- Shelf for the electronics in the nose of an unmanned aircraft.
- It spans two plywood frames, 5 thick, whose mid-planes are 598 apart, and is glued into slots that you may place.
- Distances are aft of the front frame's mid-plane, on the centre line:
  - radio, 0.15 kg, at 50, two M4 holes 66 apart across;
  - backup battery, 1.05 kg, 150 wide, at 132, two M4 holes 126 apart across;
  - autopilot board at 242, M3 posts 108 x 80 apart;
  - power board at 407, M3 posts 170 across by 140 along.
- All stand on top and are screwed from below.
- A 9 mm charging cable must pass down at 537.
- Ultimate load 5.7 g.
- 12 a year.

The heaviest item is the battery, 59 N at 5.7 g. On a 593 mm span that bends the tray by 59 x 0.132 x 0.466 / 0.598 = 6 N m. I choose 5 mm plywood, the frames' own sheet, so all can be cut together. Under the battery a window and two screw holes leave 97 mm of width, and the stress is 15 MPa, which birch ply bears easily.

The tray is 190 mm wide, enough for the power board's posts with 10 mm of edge. Two 40 mm tabs at each end, 50 mm off the centre line, pass through the frames and set its place without a jig.

Openings of 84 x 56 mm lie under autopilot and battery, and of 100 x 70 mm under the power board and at 537, where the charging cable goes down. They lighten it too. The holes are 3.4 mm for M3 and 4.5 for M4.

The part in CadQuery (millimetres):

```python
"""Avionics tray. x runs across, y aft, and z up from the middle of the sheet.

The front frame's mid-plane lies at y = -722, so y is the brief's distance less 722."""

import cadquery as cq

FRAME_T = 5
FRAME_Y = (-722, -124)
TAB_W = 40
TAB_PLAY = 0.25
TRAY = (190, 640, 50)  # width, height, and where the tabs stand
BOARD_MARGIN = 5
POWER_BOARD, POWER_BOARD_Y, AUTOPILOT, AUTOPILOT_Y = (180, 150), -315, (118, 90), -480
BATTERY, BATTERY_Y, RADIO, RADIO_Y = (150, 70, 56), -590, (90, 64, 22), -672
SIDES = (1, -1)


def corners_of(x, y):
    return [(i * x, j * y) for i in SIDES for j in SIDES]


def board_holes(size, y):
    return [(x, y + dy) for x, dy in corners_of(size[0] / 2 - BOARD_MARGIN, size[1] / 2 - BOARD_MARGIN)]


def unit_holes(size):
    reach = max(size[:2]) / 2 - 12
    return [(k * reach, 0) if size[0] > size[1] else (0, k * reach) for k in SIDES]


TRAY_WAY_Y = -185


def windows(width, height, radius, *ys):
    return (
        cq.Workplane("XY")
        .pushPoints([(0, y) for y in ys])
        .rect(width, height)
        .extrude(FRAME_T, both=True)
        .edges("|Z")
        .fillet(radius)
    )


width, _, tab = TRAY
front, rear = FRAME_Y

result = (
    cq.Workplane("XY")
    .box(width, rear - front - FRAME_T - TAB_PLAY, FRAME_T)
    .pushPoints([(-tab, 0), (tab, 0)])
    .box(TAB_W, rear - front + FRAME_T - TAB_PLAY, FRAME_T)
    .translate((0, (front + rear) / 2, 0))
)

board_screws = board_holes(POWER_BOARD, POWER_BOARD_Y) + board_holes(AUTOPILOT, AUTOPILOT_Y)
unit_screws = [(x, at + y) for size, at in ((BATTERY, BATTERY_Y), (RADIO, RADIO_Y)) for x, y in unit_holes(size)]

result = (
    result
    .cut(cq.Workplane("XY").pushPoints(board_screws).circle(3.4 / 2).extrude(FRAME_T, both=True))
    .cut(cq.Workplane("XY").pushPoints(unit_screws).circle(4.5 / 2).extrude(FRAME_T, both=True))
    .cut(windows(100, 70, 15, POWER_BOARD_Y, TRAY_WAY_Y))
    .cut(windows(84, 56, 15, AUTOPILOT_Y, BATTERY_Y))
)
```
